Two circlips sit close together at the end of a small bearing unit. One stands still in the housing and the other turns with the shaft, and their lugs must never meet. This part sets the second one's place. Stations count forward from the front bearing's face.

- Shaft: 10.01 mm, 1500 rpm, both ways.
- Bearing: 6900 with seals. Its inner ring is 13.8 mm outside, and the seal starts just beyond.
- Standing circlip: station 0 to 1, with lugs reaching in to 14.6 mm diameter.
- Turning circlip: 1 mm thick, with lugs reaching out to 17.8 mm. It holds the part against the bearing.
- A brush hub starts at station 7.
- Up to 100 N along the shaft when the brush is pushed against an obstacle.
- Dry dust. 300 a year.

The lugs overlap in diameter, 17.8 against 14.6 mm, so they can only pass if the clips lie apart along the shaft. A plain ring 3 mm long does this: the turning clip lies at 3 to 4 mm, 2 mm ahead of the standing one and 3 mm short of the hub.

The ring turns inside the standing clip. At 13 mm outside it clears that clip's lugs by 0.8 mm, and touches only the bearing's inner ring, not the seal.

The bore is 10.2 mm, so it slides over the shaft by hand. 100 N on the remaining 51 mm² is 2 MPa, which any steel takes.

I turn it from free-cutting steel, face it to length and zinc it.

CAD program (CadQuery, mm):

```python
"""Clip spacer. Turns inside the standing circlip, between the front bearing and the turning circlip."""

import cadquery as cq

TIP_D = 10  # 6900-2RS
TIP_SPACER_D = 13
CLIP_SPACER_L = 3  # the turning circlip lies this far ahead of the standing one, so that their lugs pass

TIP_SPACER_BORE = TIP_D + 0.2
bore = TIP_SPACER_BORE
outside = TIP_SPACER_D
width = CLIP_SPACER_L

result = cq.Workplane("XY").circle(outside / 2).circle(bore / 2).extrude(width)
```
